- Last link of a robot arm: joins the final rotary joint to the tool. 150 a year.
- Datum: the joint's middle plane; z toward the tool.
- Joint output: 60.4 mm seat from z 2.3 to 21.5, with eight radial M3 threads at z 7.5, the first at 22.5 degrees.
- A cover band grips 66.2 mm diameter, z 2.3 to 12.5.
- Tool face at z 61.5, to ISO 9409-1-50-4-M6: 63 h8 and 31.5 H7 pilots, four M6 on 50 mm, 6 mm pin hole. The outer pilot stays bare for 6 mm.
- A camera sleeve of 63.4 mm bore covers z 12.5 to 55.5. Its 2 mm lead leaves sideways at z 48, at 270 degrees.
- Inside, a circuit board's sockets reach z 48 and are plugged from the tool side.
- Loads: 34 N m peak torque; 15 N m bending.

The joint's end and its circuit board must fit inside, so the flange is a deep cup, turned from aluminium 6061-T6.

The bore is 60.46 mm, 0.03 mm a side over the joint's seat. With the 63 mm pilot carried down as the outside, the tube wall is 1.26 mm. That is enough: 34 N m of bending would give only about 9 MPa. At the joint the outside grows to 66.2 mm, and this 2.9 mm collar takes eight countersunk M3 screws. Each carries about 34 N m / (8 × 30.2 mm) = 141 N.

The end plate is 10 mm thick for the M6 threads. The 31.5 mm recess is 6 mm deep, and a 28 mm bore behind it lets plugs reach the board. The pin hole is reamed at 135 degrees, between two threads. A 6 mm side hole at z 48 passes the camera's lead.

CAD program (build123d, mm):

```python
"""Tool flange."""

import functools
import math
from collections import namedtuple
from types import SimpleNamespace
from build123d import *

FLANGE_L = 61.5
SMALL = SimpleNamespace(
    name="Small", skin=34.5, band=12.5, wall=1.5, seat=30.2, link_z=7.5, link_n=8, link_l=6,
    cross=(20, 25.5), cross_z=(-1.5, 3.5), deck=-4.5, land=21.5, retainer=29.9, can=29, can_z=(-27.3, -11),
    stator=(17.5, 25), rim=1.6, stack=(-20.5, -12.5), winding=4, rotor=13, web=-7.5, front_bearing=-3, cap_pcd=54, cap_m=2,
    support=(10, 19), support_pcd=29, support_n=6, floor=5.5, flange=25, flange_z=8, way=17, lead=18.5,
    spline=25, spline_z=(11.2, 17.2), spigot=(19, 2), spline_pcd=44, pitch=17.78, hub=(4, 7.3, 7.2), clip=0.8, boss=(5.5, 11.5, 3.9), face=34.7, boss_pcd=17, boss_n=6,
    ring=(24, 26.3), ring_z=(10.3, 12.5), code=(22, 4.8, 6.8), tie_pcd=56.4, tie_m=2, tie_n=8, tie_l=25, tie_z=21.5,
    cup=(25.1, 20.5, 26.2, 22), dome=(18.8, 20.5, 37, 19.5), end=39.4,
    rated=9, peak=34, speed=70)
BAND_T = 1.4
COLLAR_Z = 2.3
COLLAR_PLAY = 0.03
FLANGE_R = 31.5
FLANGE_T = 10
FLANGE_PCD = 50
FLANGE_BORE = 15.75
FLANGE_PILOT = 6
PLUG_WAY = (14, 12.5)  # the bores of flange and coupling, through which camera and gripper are plugged into the tool board
CAMERA_WAY = (6, 48, 52)  # the camera lead's way: across, and its height in the flange and in the pod
PITCH = {2: 0.4, 2.5: 0.45, 3: 0.5, 4: 0.7, 5: 0.8, 6: 1, 8: 1.25}
CLEAR = {2: 2.2, 2.5: 2.7, 3: 3.4, 4: 4.5, 5: 5.5, 6: 6.6, 8: 9}
DOWN = (0, 0, -1)
Hole = namedtuple("Hole", "at way d depth tap tap_depth sink ream", defaults=(0, 0, 0, 0))


def sunk(at, way, m, depth, below=0.0):
    """A clearance hole for an ISO 10642 head that ends `below` the face."""
    return Hole(at, way, CLEAR[m], depth, sink=2.24 * m + 2 * below)


def tapped(at, way, m, depth):
    return Hole(at, way, m - PITCH[m], depth + 2 * PITCH[m], m, depth)


def polar(r, angle):
    return r * math.cos(math.radians(angle)), r * math.sin(math.radians(angle))


def circle_of(pcd, count, z, start=0):
    return [(*polar(pcd / 2, start + 360 * k / count), z) for k in range(count)]


def radial(r, count, z, start=0):
    """Places round a cylinder, each with the way toward its axis."""
    return [(p, (-p[0] / r, -p[1] / r, 0)) for p in circle_of(2 * r, count, z, start)]


def outline(points, plane=Plane.XY, radii=None):
    """A sketch of straight sides; radii rounds corners by their numbers."""
    with BuildSketch(plane) as sketch:
        Polygon(*points, align=None)
        for k, r in (radii or {}).items():
            fillet(sketch.vertices().sort_by_distance((*points[k], 0))[0], r)
    return sketch.sketch


def turned(points, radii=None, mode=Mode.ADD):
    revolve(outline(points, Plane.XZ, radii), Axis.Z, mode=mode)


def stepped(*steps):
    """One side of a turned profile from (radius, z0, z1) steps."""
    return [p for r, z0, z1 in steps for p in ((r, z0), (r, z1))]


def eased(points, corners, c=0.3):
    """The profile with a lead-in chamfer at the corners given."""
    out = []
    for k, p in enumerate(points):
        near = (points[k - 1], points[(k + 1) % len(points)])
        out += [tuple(a + (b - a) * c / math.dist(p, q) for a, b in zip(p, q)) for q in near] if k in corners else [p]
    return out


@functools.cache
def hole_shape(d, depth, tap, tap_depth, sink, ream):
    r = (ream or d) / 2
    side = [(sink / 2, 0), (r, sink / 2 - r)] if sink else [(tap / 2, 0), (tap / 2, tap_depth), (r, tap_depth)] if tap else [(r, 0)]
    with BuildPart(mode=Mode.PRIVATE) as bit:
        turned([(0, 0), *side, (r, depth), (0, depth + 0.6 * r)])
    return bit.part


def drill(holes):
    if holes:
        add([Plane(h.at, z_dir=h.way).location * hole_shape(*h[2:]) for h in holes], mode=Mode.SUBTRACT)


def collar_r(a):
    return a.skin - BAND_T


def link_screws(a, side):
    return [sunk(*s, 3, collar_r(a) - a.seat + 1, 0.15) for s in radial(collar_r(a), a.link_n, side * a.link_z, 180 / a.link_n)]


TOOL_PIN = polar(FLANGE_PCD / 2, 135)
FLANGE_HOLES = ([tapped(p, DOWN, 6, FLANGE_T + 2) for p in circle_of(FLANGE_PCD, 4, FLANGE_L)] + [Hole((*TOOL_PIN, FLANGE_L), DOWN, 5.8, FLANGE_T + 2, ream=6.01)]  # 6 H7
                + link_screws(SMALL, 1) + [Hole((0, -FLANGE_R, CAMERA_WAY[1]), (0, 1, 0), CAMERA_WAY[0], 3)])


def flange_profile():
    """A cup that is screwed to the last actuator. ISO 9409-1-50-4-M6: pilots of 63 h8 and 31.5 H7."""
    a, pilot, back = SMALL, FLANGE_L - FLANGE_PILOT, FLANGE_L - FLANGE_T
    outside = stepped((collar_r(a), COLLAR_Z, a.band), (FLANGE_R - 0.01, a.band, FLANGE_L))
    return eased(outside + stepped((FLANGE_BORE, FLANGE_L, pilot), (PLUG_WAY[0], pilot, back), (a.seat + COLLAR_PLAY, back, COLLAR_Z)), (3, 4, 9), 0.5)


profile = flange_profile()
holes = FLANGE_HOLES

with BuildPart() as part:
    turned(profile)
    drill(holes)

result = part.part
```
